- Foot of the tilt bracket on a vacuum gripper: it joins two upright cheeks to the cup frame and meets the end stop.
- Datum: the centre of its upper face; x square to the tilt axis, y along it.
- Cheeks: 12 mm steel, 160 mm apart inside. Each has two tenons, 30 mm wide and 10 mm high, at x = ±45, y = ±86 mm.
- Below lies the frame's flat steel plate, 340 mm square, with a central window 190 mm in x by 230 mm in y. It has M12 threads at x = ±100, y = ±150 mm.
- A plastic stop, 50 mm across, presses on the upper face at x = 96, y = 0 with up to 5,800 N.
- Panel and frame together put 190 N m about y on the screws.
- The bracket must come off the frame. 40 a year.

The interfaces lie on two parallel faces, so a flat plate will do: S235, 12 mm like the cheeks welded to it, laser-cut to 250 × 340 mm.

The stop covers x = 71 to 121 mm. The plate's edge at 125 mm takes it whole, and the frame's plate backs it from x = 95 mm outward.

Four slots, 30.6 × 12.6 mm, place the cheeks without a measuring jig. The tenons end 2 mm short of the underside, so nothing stands proud where the plate must lie flat.

The screw holes are 13.5 mm, with at least 20 mm from centre to edge. The moment pulls one pair with 190 / 0.2 = 950 N, little for M12.

Rim and slots have a 0.5 mm chamfer on both faces, so that the coating holds on the edges.

The model, in CadQuery:

```python
"""Bracket base. Its origin is the centre of the underside; the upper face, with the brief's datum, lies at z = 12."""

import cadquery as cq

SIDES = (-1, 1)
CLEAR = {3: 3.4, 4: 4.5, 6: 6.6, 8: 9, 10: 11, 12: 13.5, 16: 17}
PLATE_T, PLATE_R = 12, 5
BASE_W, BASE_L, BASE_SCREWS = 250, 340, (200, 300)
CHEEK_GAP = 160
CHEEK_Y = (CHEEK_GAP + PLATE_T) / 2
TENON_W = 30
TENON_X = 45
TENON_PLAY = 0.6
TENON_SLOT = (TENON_W + TENON_PLAY, PLATE_T + TENON_PLAY, 0.6)  # length, width, corner radius
TENON_AT = [(sx * TENON_X, sy * CHEEK_Y) for sx in SIDES for sy in SIDES]
EDGE = 0.5

slot_l, slot_w, slot_r = TENON_SLOT
slots = (
    cq.Workplane("XY")
    .pushPoints(TENON_AT)
    .rect(slot_l, slot_w)
    .extrude(PLATE_T)
    .edges("|Z")
    .fillet(slot_r)
)

result = (
    cq.Workplane("XY")
    .rect(BASE_W, BASE_L)
    .extrude(PLATE_T)
    .edges("|Z")
    .fillet(PLATE_R)
    .cut(slots)
    .faces("|Z")
    .edges()
    .chamfer(EDGE)
    .faces(">Z")
    .workplane(origin=(0, 0, 0))
    .rarray(*BASE_SCREWS, 2, 2)
    .hole(CLEAR[12])
)
```
